- Holds a 2.4 g camera in the hood of a small quadcopter, so that the pilot can set its tilt and it stays there.
- Datum: where the pivot axis (x) crosses the lens axis (z, forward).
- Camera neck: 9.6 mm round, from z = -2 to +2. Behind it is a 12 mm square housing, in front a 10.6 mm lock ring. The lens is already focused and must not be removed.
- Hood walls: inner faces at x = ±8.8, 0.8 mm thick there, with a 1.6 x 4 mm screw for plastics through each on the pivot axis. Locating ribs touch a round of 4 mm about that axis.
- The hood's lens opening is 13.3 mm wide. Tilt runs from 12 to 45 degrees up, and this part must end it at 45. Just below the opening, the inner face of the hood's front wall passes 6.9 mm to each side of the datum, 5.7 mm ahead of it and 5 mm below it, measured with the craft level.
- The camera must not roll about its lens. Acceleration 60 m/s², plus crashes.
- 10,000 a year.

Since the lens stays in, nothing can slide over the front. The mount is therefore an open ring that snaps on from below. Its mouth is 8.6 mm for a 9.6 mm neck, so each arm springs 0.5 mm, which tough PA6 allows. At 3.8 mm long the ring fits between housing and lock ring with 0.2 mm of play.

Two 4 mm trunnions reach the hood's walls at x = ±8.8. Their 1.3 mm pilots take each screw 3.2 mm deep, its point included, and tightening it clamps wall to trunnion. They are round only from x = 6.1 outward: the housing behind them reaches x = 6, and a 4 mm round in front of it would fill the neck's 4 mm with nothing to spare. Their roots are therefore flat blocks, 3.8 mm long like the ring, which keeps its play. At 5 mm tall the blocks also close the narrowest part of the gap between ring and prongs, where the mould's steel would end in a knife edge.

Two prongs, 8 mm tall, run back along the housing's flat sides to stop the camera rolling. Their draft widens the clearance from 0.015 mm at the pivot to 0.05 mm where the housing begins, which leaves 0.7 degrees of roll each way. Prongs only 3 mm tall, with 0.05 mm at the pivot and so 0.085 mm at the housing, would let it roll 3 degrees.

Below the ring hangs a 1 mm thick bib, 14.4 mm wide. It is wider than the lens opening, so it meets the hood and ends the tilt. Only a 4 mm neck joins it to the ring; a 1 mm slit on each side leaves the clip's arms free to spring.

The mould parts through the pivot axis, with a side pin for each pilot.

The model, in CadQuery:

```python
"""Camera mount."""

import math
import cadquery as cq

WALL = 0.8
RECESS_X = 9.6
CHEEK_X = RECESS_X - WALL
NECK_D = 9.6
HOLDER_W = 12
MOUNT_D, MOUNT_L, TRUNNION_D, MOUNT_PILOT, FORK_L, FORK_T, FORK_H = 12, 3.8, 4, 1.3, 3, 1.2, 8
MOUNT_MOUTH = NECK_D - 1
BIB_W, BIB_DROP, BIB_T, BIB_H, BIB_NECK, BIB_SLIT = 14.4, 8.5, 1, 3.5, 4, 1


def turned(profile):
    """The solid that (radius, z) points sweep about z."""
    return cq.Workplane("XZ").polyline(profile).close().revolve(360, (0, 0, 0), (0, 1, 0))


def mount_pilot(side):
    r, inner = MOUNT_PILOT / 2, NECK_D / 2 - 0.5
    pilot = turned([(0, inner), (r, inner), (r, CHEEK_X - 0.3), (r + 0.2, CHEEK_X), (0, CHEEK_X)])
    return pilot.rotate((0, 0, 0), (0, 1, 0), 90 * side)


half = MOUNT_L / 2
# it clips on the camera's neck from below, between its shoulder and the lens's lock ring, so the lens stays in and focused
ring = cq.Workplane("XY", origin=(0, 0, -half)).circle(MOUNT_D / 2).circle(NECK_D / 2).extrude(MOUNT_L)
horn = math.sqrt(NECK_D ** 2 - MOUNT_MOUTH ** 2) / 2 + 0.3
mouth = (
    cq.Workplane("XY", origin=(0, 0, -half))
    .polyline([
        (MOUNT_MOUTH / 2, 0), (MOUNT_MOUTH / 2, horn), (MOUNT_MOUTH / 2 + 2, horn + 4),
        (-MOUNT_MOUTH / 2 - 2, horn + 4), (-MOUNT_MOUTH / 2, horn), (-MOUNT_MOUTH / 2, 0),
    ])
    .close()
    .extrude(MOUNT_L)
)

root, start, r = NECK_D / 2 + 0.4, HOLDER_W / 2 + 0.1, TRUNNION_D / 2
# the trunnion's root, no longer than the ring, so that the ring keeps its play in front of the housing
block = cq.Workplane("XY", origin=(root, 0, 0)).box(FORK_T, TRUNNION_D + 1, MOUNT_L, centered=(False, True, True))
trunnion = turned(
    [(0, start), (r, start), (r, CHEEK_X - 0.3), (r - 0.3, CHEEK_X), (0, CHEEK_X)]
).rotate((0, 0, 0), (0, 1, 0), 90)
# a fork that keeps the camera upright; its draft widens the clearance to 0.05 where the housing begins
fork = (
    cq.Workplane("XY")
    .center(HOLDER_W / 2 + 0.015 + FORK_T / 2, 0)
    .rect(FORK_T, FORK_H)
    .extrude(-half - FORK_L, taper=1)
)
arm = block.union(trunnion).union(fork)

# it meets the canopy at full tilt; the slit leaves the clip's arms free to spring
bib = (
    cq.Workplane("XY", origin=(0, -BIB_DROP, 0))
    .box(BIB_W, BIB_H, BIB_T, centered=(True, False, True))
    .edges("|Z and <Y")
    .fillet(2)
    .cut(cq.Workplane("XY").cylinder(MOUNT_L, MOUNT_D / 2 + BIB_SLIT))
    .union(
        cq.Workplane("XY", origin=(0, -BIB_DROP, 0))
        .box(BIB_NECK, BIB_DROP, BIB_T, centered=(True, False, True))
    )
    .cut(cq.Workplane("XY").cylinder(MOUNT_L, MOUNT_D / 2 - 0.5))
)

mount = (
    ring.cut(mouth)
    .union(arm)
    .union(arm.mirror("YZ"))
    .union(bib)
    .cut(mount_pilot(1))
    .cut(mount_pilot(-1))
)

result = mount
```
